A fingertip slide must hold down the free end of an M.2 drive and close by itself when the drive is pressed in. Datum: centre of the drive's notch, on the board's top; y towards the drive, z up, in mm.

- Drive: underside at z = 2.5, 0.72 to 0.88 thick, notch 3.5 across. A fixed post in the notch ends at z = 3.
- Rail: T section, head 5 wide from z = 2.3 to 3, starting at y = −6.3; neck 3.6 wide, starting at y = −8.8; both end at y = −0.3, where a face stops the slide. The seat's foot is 0.9 high from y = −2.
- Spring: lies in a trough 2.1 wide with its floor at z = 0.75, ending at y = −1.1. It pushes towards the drive at y = −2, z = 1.8, with 1.5 to 4.8 N.
- Stop pin: 6 long, rear side at y = −7.1, z = 1.8; travel 1.5.

Loads: 8 N upwards from the drive, 30 N finger pull. Plastics must be V-0. Yearly need: 20,000.

Pressing the drive down has to push the slide forward, so its nose carries a ramp of about 43°. The ramp starts 0.47 inside the notch's edge and still catches a drive lying slightly forward. Under the nose a wedge rises 0.45 over 0.95, which closes on every thickness from 0.72 to 0.88 and leaves a few hundredths of float at most. The nose reaches 0.95 past the notch, and the 1.5 travel clears it.

I mould it in PA6-GF30 V-0, stiff enough for thin lips, and draw it along its travel so that the rail's channel needs no side core. The channel runs the full 5.3 length with 0.08 play at its tight end. Lips about 0.85 thick hook under the rail's head, and their length resists the nose's tipping load.

A lug 0.8 thick hangs into the trough for the spring. At the front the body reaches down to 0.2, and on top a ridge up to z = 5.1 gives the fingertip its hold, with three shallow grooves behind it. These are 0.1 deep and lie across the draw, where they would lock the part in the mould, so a small slide from above must form them. Bright green marks the touch point.

The part in CadQuery (millimetres):

```python
"""Latch."""

from math import radians, tan
import cadquery as cq

DRIVE_Z = 2.5
DRAFT, PLAY, RAIL_PLAY = 1, 0.1, 0.08
SEAT_FLAT = -0.3
POST_H = 0.5
LATCH_W, LATCH_FRONT, LATCH_H, SHOULDER_H, LATCH_R = 7, -5.6, 5.1, 4, 0.3
SKIRT_Z = 1.3  # low enough for lips that bear the drive's pull
LATCH_L, LEG_L, LEG_Z, RIDGE_L = SEAT_FLAT - LATCH_FRONT, 2.7, 0.2, 1.7
GRIP_YS, GRIP_R = (-2.6, -1.6, -0.6), 0.15
RAIL_W = 5
STEM_W = 3.6
STEM_H = 2.3
RAIL_H = DRIVE_Z + POST_H
NOSE_W, NOSE_Y, NOSE_Z, NOSE_LAND, NOSE_RAMP = 3.2, 1.1, RAIL_H + RAIL_PLAY, 0.1, 1.55  # the ramp starts well inside the M.2 notch of 3.5
WEDGE_L, WEDGE_H = 0.95, 0.45  # under the nose
LATCH_STROKE = 1.5
LATCH_SPRING_D = 1.9
LATCH_SPRING_Z = 1.8
TROUGH_W, TROUGH_END, LUG_T = LATCH_SPRING_D + 2 * PLAY, -1.1, 0.8
TROUGH_Z = LATCH_SPRING_Z - TROUGH_W / 2
LATCH_SPRING_YS = (LATCH_FRONT - LATCH_STROKE, TROUGH_END - PLAY - LUG_T)


def across(y):
    """The plane across the travel at y, with -x and z as its axes; it faces the drive."""
    return cq.Workplane(cq.Plane(origin=(0, y, 0), xDir=(-1, 0, 0), normal=(0, 1, 0)))


def rail_channel():
    """The rail's room in the latch, open at the bottom and at both ends."""
    gap = RAIL_PLAY + LATCH_L * tan(radians(DRAFT / 2))
    stem = (
        across(LATCH_FRONT)
        .moveTo(0, RAIL_H / 2)
        .rect(STEM_W + 2 * gap + PLAY, RAIL_H)
        .extrude(LATCH_L, taper=DRAFT / 2)
    )
    section = (
        cq.Sketch()
        .push([(0, (STEM_H + RAIL_H) / 2)])
        .rect(RAIL_W + 2 * gap, RAIL_H - STEM_H + 2 * gap)
        .reset()
        .vertices()
        .fillet(gap + PLAY / 2)
    )
    rail = across(LATCH_FRONT).placeSketch(section).extrude(LATCH_L, taper=DRAFT / 2)
    return stem.union(rail)


wedge, ramp = cq.Vector(0, -WEDGE_L, -WEDGE_H), cq.Vector(0, -NOSE_RAMP, LATCH_H - NOSE_Z - WEDGE_H - NOSE_LAND)
top = lambda y: LATCH_H - (y - LATCH_FRONT) * tan(radians(DRAFT))

# body, legs and finger ridge
latch = cq.Workplane("XY")
for low, high, run in (SKIRT_Z, SHOULDER_H, LATCH_L), (LEG_Z, SHOULDER_H, LEG_L), (SKIRT_Z, LATCH_H, RIDGE_L):
    section = (
        cq.Sketch()
        .push([(0, (low + high) / 2)])
        .rect(LATCH_W, high - low)
        .reset()
        .vertices(">Y")
        .fillet(LATCH_R)
    )
    latch = latch.union(across(LATCH_FRONT).placeSketch(section).extrude(run, taper=DRAFT))

# the drive's notch rides down the nose's ramp; the wedge then takes up the rail's play and clamps the drive
outline = (
    cq.Workplane("XY", origin=(0, 0, NOSE_Z + WEDGE_H))
    .moveTo(-NOSE_W / 2, LATCH_FRONT + RIDGE_L)
    .lineTo(-NOSE_W / 2, NOSE_Y)
    .threePointArc((0, NOSE_Y + NOSE_W / 2), (NOSE_W / 2, NOSE_Y))
    .lineTo(NOSE_W / 2, LATCH_FRONT + RIDGE_L)
    .close()
)
nose = cq.Face.makeFromWires(outline.val())
land = cq.Vector(0, 0, NOSE_LAND)
latch = (
    latch.union(cq.Workplane(obj=cq.Solid.extrudeLinear(nose, land)))
    .union(cq.Workplane(obj=cq.Solid.extrudeLinear(nose, wedge)))
    .union(cq.Workplane(obj=cq.Solid.extrudeLinear(nose.moved(cq.Location(land)), ramp)))
)

# the top, drafted with the ridge, and its grip
latch = latch.cut(
    cq.Workplane("YZ")
    .polyline([(LATCH_FRONT, LATCH_H), (NOSE_Y + NOSE_W, top(NOSE_Y + NOSE_W)), (NOSE_Y + NOSE_W, LATCH_H + PLAY)])
    .close()
    .extrude(LATCH_W, both=True)
)
latch = latch.cut(
    cq.Workplane("YZ")
    .pushPoints([(y, top(y) + GRIP_R / 3) for y in GRIP_YS])
    .circle(GRIP_R)
    .extrude(LATCH_W / 2, both=True)
)

# the rail's channel, from end to end, and the lug that the spring pushes
latch = latch.cut(rail_channel())
lug_h = SHOULDER_H - TROUGH_Z - 2 * PLAY
latch = latch.union(
    across(LATCH_SPRING_YS[1])
    .moveTo(0, SHOULDER_H - lug_h / 2)
    .rect(TROUGH_W - 3 * PLAY, lug_h)
    .extrude(LUG_T, taper=DRAFT)
)
# behind the lug the roof is level, so that the cavity draws
latch = latch.union(
    across(LATCH_SPRING_YS[1])
    .moveTo(0, (NOSE_Z + SHOULDER_H) / 2)
    .rect(TROUGH_W, SHOULDER_H - NOSE_Z)
    .extrude(SEAT_FLAT - LATCH_SPRING_YS[1])
)

result = latch
```
